- The underside and both ends of a bar-shaped gas burner. With a pierced cover it makes a closed box for gas and air.
- Datum: the cover's top face and the burner's mid-length.
- Cover: a channel open below, 380 long, 1 mm thick, 38 between its sides, 40 high over all. Inside bend radius 1 mm. The joint must be gas-tight.
- Mixing tube: 18 outside, enters the left end on the centre line, 25 below the top face, and is joined there gas-tight.
- Runs at about 300 °C, and is heated and cooled some 300 times a winter.
- Two a heater, so 6,000 a year.

At 300 °C and with damp flame gas around it, the tray is 1 mm stainless 304. It is laser cut and bent twice, into a long floor with two upturned ends.

The floor lies between the cover's sides, flush with their lower edges. The weld then runs along an open edge on both sides. A tray as wide as the 38 mm gap would have no clearance, and with some 0.2 mm of scatter in the cover's folds and 0.1 mm in the cutting, many trays would jam. So the floor and ends are 37.7 mm wide. That leaves 0.15 mm a side, and the cover's sides are clamped in against the floor for welding. The ends rise to the underside of the cover's top. Their upper corners are rounded to 1 mm, because square ones would foul the cover's inside bends.

The tube's hole is 18.4 mm, a close fit for welding. Its lower edge is almost 4 mm above the floor's bend, so folding doesn't pull it out of round.

The model, in CadQuery:

```python
"""Burner tray."""

import cadquery as cq

T = 1
BEND_R = 1
SET = T + BEND_R  # from an outside corner to the flat
DECK_Z = 167
JET_Z = 143
BURNER = (380, 40, 40)
GAP = 0.15  # on each side, so that the tray drops in between the cover's sides
MIXER_D = 18

long, wide, high = BURNER
tray = (
    cq.Workplane("XZ")
    .polyline([
        (-long / 2, -T),
        (-long / 2, -high),
        (long / 2, -high),
        (long / 2, -T),
        (long / 2 - T, -T),
        (long / 2 - T, T - high),
        (T - long / 2, T - high),
        (T - long / 2, -T),
    ])
    .close()
    .extrude(wide / 2 - T - GAP, both=True)
)
tray = tray.edges("|Y and >>Z[1]").fillet(BEND_R)
tray = tray.edges("|Y and <Z").fillet(SET)
tray = tray.edges("|X and >Z").fillet(BEND_R)

mixer_hole = (
    cq.Workplane("YZ", origin=(-long / 2, 0, JET_Z - DECK_Z - T))
    .circle((MIXER_D + 0.4) / 2)
    .extrude(6, both=True)
)

result = tray.cut(mixer_hole)
```
